- Sends and receives at 2.44 GHz for a palm-sized toy aircraft, as a quarter-wave aerial.
- Datum: middle of the circuit board's underside, z up, nose at +y. The board is 0.8 mm thick.
- Solder joint: a 0.6 mm hole through the board at x 7.6, y 1.9.
- Room over the board's top face: 4 mm high, x within ±8.5, and no point further than 9.7 mm from the middle.
- A charging jack fills the tail side of this room, x within ±2.5 and y below −4.4.
- Nothing else supports it. It must hold its shape through falls of 1 m.
- 200,000 a year.

A quarter wave at 2.44 GHz is 299.8 / (4 × 2.44) = 30.7 mm, and the room is only 4 mm high, so the aerial has to run round it. I bend it from spring-hard phosphor bronze wire, 0.4 mm thick, which solders directly and springs back into shape after a fall.

From the hole it rises to 3.6 mm over the board, goes forward to y 7, crosses 15.2 mm to the other side and comes back 9.8 mm. These lengths are from corner to corner. It ends at y −2.8, short of the jack.

The first bend has a radius of 1 mm, to turn within the height, and the two flat ones 3 mm. The foot adds 0.8 mm to the wire and ends flush with the board's underside.

Soft copper wire would not hold its shape through a fall of 1 m. If the aircraft stops within 1 mm, at about 1000 g, the 0.03 g of wire above the foot pulls with 0.31 N, 9 mm to the side of it. That is 2.8 N·mm on a section modulus of 0.0063 mm³, or about 450 MPa, and soft copper yields near 70 MPa: it would bend down onto the board.

Spring-hard phosphor bronze yields above 600 MPa. It weighs about the same as copper, so the same fall gives about 450 MPa, and the wire springs back into shape on its foot alone. The bending tool must overbend it to reach the drawn shape.

The model, in CadQuery:

```python
"""Aerial. Spring-hard phosphor bronze wire, which springs back into shape; its foot is at the origin, flush with the board's underside."""

from math import pi
import cadquery as cq

BOARD_T = 0.8
AERIAL_D = 0.4
AERIAL_L = 30.7
AERIAL_X, AERIAL_Y, AERIAL_FRONT, AERIAL_H = 7.6, 1.9, 7, 3.6  # its pad, the y of its middle run, and its height over the board
AERIAL_KNEE_R, AERIAL_R = 1, 3


def aerial_runs():
    """The aerial's lengths from corner to corner: up from the board's underside, forward, across, and back"""
    runs = [BOARD_T + AERIAL_H, AERIAL_FRONT - AERIAL_Y, 2 * AERIAL_X]
    corners = (2 - pi / 2) * (AERIAL_KNEE_R + 2 * AERIAL_R)
    return [*runs, BOARD_T + AERIAL_L + corners - sum(runs)]


up, forward, across, back = aerial_runs()

# the ends of the straight runs, from the foot to the tip
points = [
    cq.Vector(0, 0, 0),
    cq.Vector(0, 0, up - AERIAL_KNEE_R),
    cq.Vector(0, AERIAL_KNEE_R, up),
    cq.Vector(0, forward - AERIAL_R, up),
    cq.Vector(-AERIAL_R, forward, up),
    cq.Vector(AERIAL_R - across, forward, up),
    cq.Vector(-across, forward - AERIAL_R, up),
    cq.Vector(-across, forward - back, up),
]
path = cq.Wire.assembleEdges(
    [
        cq.Edge.makeLine(points[0], points[1]),
        cq.Edge.makeTangentArc(points[1], cq.Vector(0, 0, 1), points[2]),
        cq.Edge.makeLine(points[2], points[3]),
        cq.Edge.makeTangentArc(points[3], cq.Vector(0, 1, 0), points[4]),
        cq.Edge.makeLine(points[4], points[5]),
        cq.Edge.makeTangentArc(points[5], cq.Vector(-1, 0, 0), points[6]),
        cq.Edge.makeLine(points[6], points[7]),
    ]
)

result = cq.Workplane("XY").circle(AERIAL_D / 2).sweep(cq.Workplane(obj=path))
```
